When a small circuit breaker is switched off or trips, a torsion spring must bring its hand toggle back to OFF and keep it there; it should give about 6 N mm with the toggle on, well below the 33 N mm that holds the toggle in that position. The spring sits round a 6.2 mm hub on the toggle's axis, in a gap 3.5 high between the case wall and the toggle's drum. One leg bears on a fixed 2 mm peg, 7.6 from the axis, that stands through the whole gap; the other bears on a 1.6 mm peg of the toggle, 5.3 from the axis, which hangs 2 down from the drum, stands 55° clockwise from the fixed peg (seen from the drum) when off and moves a further 96° clockwise when on. The case runs warm, and 2,000,000 springs are needed a year.

A soft spring is wanted here, because the toggle turns 96° and the torque must stay near 6 N mm at the end. It is coiled from 0.4 mm stainless 301 wire, which needs no plating.

In place, with the toggle off, the coil has a mean diameter of 7.4 and 4.9 turns. That gives 190,000 × 0.4⁴ / (64 × 7.4 × 4.9) ≈ 2.1 N mm per radian. Fitted with 75° of preload, it holds OFF with about 2.7 N mm and reaches 6.3 after the further 96°. The wire then sees 32 × 6.3 / (π × 0.4³) ≈ 1,000 MPa, which hard-drawn spring wire carries.

It is wound left-handed, so switching on tightens it. Its inside shrinks from 7.0 to about 6.6 and still clears the 6.2 hub.

In place its pitch is 0.48, and the coil stands 2.8 high in the 3.5 gap. Both legs are straight and run 1.2 past their contact with the pegs, so they cannot slip off.

The model shows the spring free, as it is coiled: it has 75° less wind than in place with the toggle off, which makes 4.7 turns at a mean diameter of 7.7. Coiled to its fitted shape it would have no preload: it would not hold OFF, and would give only 3.5 N mm with the toggle on.

The model, in build123d:

```python
"""Toggle spring, in its free shape, as it is coiled."""

from math import acos, atan2, degrees, sqrt
from build123d import *

PEG_D = 2
PRELOAD = 75  # degrees that the spring is wound up to fit the pegs, with the toggle off


def polar(radius, angle):
    return Vector(radius, 0).rotate(Axis.Z, angle)


def bearing(vector):
    return degrees(atan2(vector.Y, vector.X))


TOGGLE_PEG = polar(5.3, 0)
TOGGLE_ANCHOR = polar(7.6, 55)


def torsion(wire, radius, turns, hand, low, high):
    """Sizes of a torsion spring whose legs bear on two pegs, each given as its place and radius."""
    angles, legs = [], []
    for (peg, peg_r), side in ((low, hand), (high, -hand)):
        reach = radius + wire / 2 + peg_r
        angles.append(bearing(peg) + side * degrees(acos(reach / peg.length)))
        legs.append(sqrt(peg.length ** 2 - reach ** 2) + 1.2)
    return {"wire": wire, "radius": radius, "hand": hand, "pitch": 1.2 * wire, "start": angles[0], "legs": legs,
            "wind": 360 * turns + hand * (angles[1] - angles[0]) % 360}


TOGGLE_SPRING = torsion(0.4, 3.7, 4, -1, (TOGGLE_ANCHOR, PEG_D / 2), (TOGGLE_PEG, 0.8))  # as fitted, with the toggle off


def wire(path, diameter):
    with BuildPart() as part:
        with BuildSketch(Plane(path @ 0, z_dir=path % 0)):
            Circle(diameter / 2)
        sweep(path=path)
    return part.part


def winding(points, heading):
    """Tangent arcs through the points of a helix."""
    with BuildLine() as line:
        for pair in zip(points, points[1:]):
            heading = TangentArc(pair, tangent=heading) % 1
    return line.line


def spring_points(wire, radius, hand, pitch, start, legs, wind):
    """The middle line of a torsion spring, from the tip of its lower leg to the tip of the upper."""
    steps = 2 * round(wind / 120)
    turns = [polar(radius, start + hand * wind * k / steps) + (0, 0, pitch * wind / 360 * k / steps) for k in range(steps + 1)]
    return [turns[0] + polar(legs[0], start - hand * 90), *turns, turns[-1] + polar(legs[1], start + hand * (wind + 90))]


free_wind = TOGGLE_SPRING["wind"] - PRELOAD
growth = TOGGLE_SPRING["wind"] / free_wind  # the wire keeps its length, so the free coil is wider
sizes = {**TOGGLE_SPRING, "wind": free_wind, "radius": TOGGLE_SPRING["radius"] * growth, "pitch": TOGGLE_SPRING["pitch"] * growth}

first, *turns, last = spring_points(**sizes)
with BuildLine() as path:
    Line(first, turns[0])
    add(winding(turns, turns[0] - first))
    Line(turns[-1], last)

result = wire(path.wire(), sizes["wire"])
```
